This side member joins the front and rear crossmembers of a spraying drone. 20,000 a year.

Datum: the member's axis, x aft, z up and square to it, in mm.

- The crossmembers' flat webs close its ends at x = −46.3 + 0.364 z and x = 482.4 + 0.287 z.
- Glued end plugs, cut to suit its inside, take M6 screws through the outer flank at x = −12.3 and 448.4, z = ±20.
- Flanks 40 apart. M5 screws enter the outer one at (88.1, −9.1), (95.5, 13.7), (293, −22), (340.6, −12.4) and (348.1, 10.4), and the inner one at (379.9, −0.3) and (431.8, 0.3).
- A load cell sits on top at z = 30, on M5 screws at x = 328 and 342. Its lead enters at x = 368 through a grommet for an 8 mm hole.
- A 35 mm² power cable runs inside.
- Upright bending up to 320 N m. Fertiliser and spray outside.

The member has to bend little, hide a cable and offer flat faces on three sides, so I use a closed box section. Stock 6061-T6 tube, 40 x 60 x 2.5 mm, needs only sawing and drilling, and anodising protects it from fertiliser.

The weakest section is at the 8 mm lead hole in the top wall, where about 6,740 mm³ of section modulus is left. 320 N m / 6,740 mm³ = 47 MPa, against a yield of about 240 MPa.

The ends are sawn 20° and 16° off square, so that they lie flat on the webs. The length along the axis is 528.7 mm.

A 2.5 mm wall holds only three turns of an M5 thread. The M5 positions are therefore 7 mm holes for blind rivet nuts, countersunk to 7.8 mm so that the nuts' thin heads sit low. The plug screws pass through 6.6 mm holes in the outer wall only.

The part in OpenSCAD (millimetres):

```openscad
// Right beam.

$fn = 96;
eps = 0.5;

CLEARANCE_6 = 6.6;

// Crossmembers: [origin between the pivots (x, z), tilt, way of their x along the aircraft]; x away from the tank
FRONT = [[-350, 466], 5, -1];
REAR = [[205, 608], 1, 1];
ENDS = [FRONT, REAR];
BEAM_SLOPE = 15;
BEAM = [-283, 480];
ARM_OFFSET = 26;
ARM_RISE = 2;
FOLDED_SPLAY = 4;

BEAM_W = 40;
BEAM_H = 60;
BEAM_WALL = 2.5;
BEAM_R = 3;
WEB_X = -22;
PLUG_SCREW_Z = 20;
PLUG_SIDE_SCREW = 34;
CELL_SCREWS = [42, 56];  // from the cell's loaded end
CRADLE_AT = 155;
CRADLE_SCREWS = [36, 60];
GUIDE_X = 109;
GUIDE_Z = 585;
GUIDE_SCREWS = [[-25, -7], [25, 7]];
CELL_AT = 286;
CELL_LEAD_X = 368;
CELL_LEAD_D = 8;
HOSE_CLIP = [293, -22];
RIVET_NUT_D = 7;
RIVET_NUT_SINK = RIVET_NUT_D + 0.8;
HOLE_DEPTH = 4;

// Points (x, z) in the side view, turned about y
function turn(a, p) = [p.x * cos(a) + p.y * sin(a), p.y * cos(a) - p.x * sin(a)];

// From the aircraft's frame to the beam's
function in_beam(p) = turn(BEAM_SLOPE, p - BEAM);

// From a crossmember's frame to the beam's
function from_end(end, p) =
    in_beam(end[0]) + turn(BEAM_SLOPE + end[1], [end[2] * p.x, p.y]);

function end_slope(end) = tan(BEAM_SLOPE + end[1]);

// Where the beam's middle meets a crossmember's web
function beam_end(end) =
    let (p = from_end(end, [WEB_X, 0])) p.x - p.y * end_slope(end);

// On the beam's outer face, abreast of the folded arm: y toward the beam's middle
function cradle_screw(end, y) =
    let (
        centre = [ARM_OFFSET * sin(FOLDED_SPLAY) - CRADLE_AT * cos(ARM_RISE) * cos(FOLDED_SPLAY),
                  CRADLE_AT * sin(ARM_RISE)],
        across = [sin(ARM_RISE), cos(ARM_RISE) * cos(FOLDED_SPLAY)]
    )
    from_end(end, centre - end[2] * y * across / norm(across));

module section(inset = 0) {
    offset(r = BEAM_R - inset)
        square([BEAM_W - 2 * BEAM_R, BEAM_H - 2 * BEAM_R], center = true);
}

module tube() {
    rotate([90, 0, 90])
        linear_extrude(1200, center = true)
            difference() {
                section();
                section(BEAM_WALL);
            }
}

// Side view between the crossmembers' webs
module between_webs() {
    h = BEAM_H / 2 + 1;
    front = beam_end(FRONT);
    rear = beam_end(REAR);
    rotate([90, 0, 0])
        linear_extrude(BEAM_W + 2, center = true)
            polygon([
                [front - h * end_slope(FRONT), -h],
                [rear - h * end_slope(REAR), -h],
                [rear + h * end_slope(REAR), h],
                [front + h * end_slope(FRONT), h]
            ]);
}

// The beam's faces, z into the beam
module outer_face(p) {
    translate([p.x, BEAM_W / 2, p.y]) rotate([90, 0, 0]) children();
}

module inner_face(p) {
    translate([p.x, -BEAM_W / 2, p.y]) rotate([-90, 0, 0]) children();
}

module top_face(x) {
    translate([x, 0, BEAM_H / 2]) rotate([180, 0, 0]) children();
}

module hole(d) {
    translate([0, 0, -eps]) cylinder(d = d, h = HOLE_DEPTH + eps);
}

module nut_hole() {
    sink = (RIVET_NUT_SINK - RIVET_NUT_D) / 2;
    hole(RIVET_NUT_D);
    translate([0, 0, -eps])
        cylinder(r1 = RIVET_NUT_SINK / 2 + eps, r2 = RIVET_NUT_D / 2, h = sink + eps);
}

module plug_holes() {
    for (end = ENDS, s = [-1, 1])
        outer_face([beam_end(end) - end[2] * PLUG_SIDE_SCREW, s * PLUG_SCREW_Z])
            hole(CLEARANCE_6);
}

module beam_nuts() {
    for (end = ENDS, y = CRADLE_SCREWS)
        outer_face(cradle_screw(end, y)) nut_hole();
    outer_face(HOSE_CLIP) nut_hole();
    for (p = GUIDE_SCREWS)
        inner_face(in_beam([GUIDE_X, GUIDE_Z] + p)) nut_hole();
    for (x = CELL_SCREWS)
        top_face(CELL_AT + x) nut_hole();
}

difference() {
    intersection() {
        tube();
        between_webs();
    }
    plug_holes();
    beam_nuts();
    top_face(CELL_LEAD_X) hole(CELL_LEAD_D);
}
```
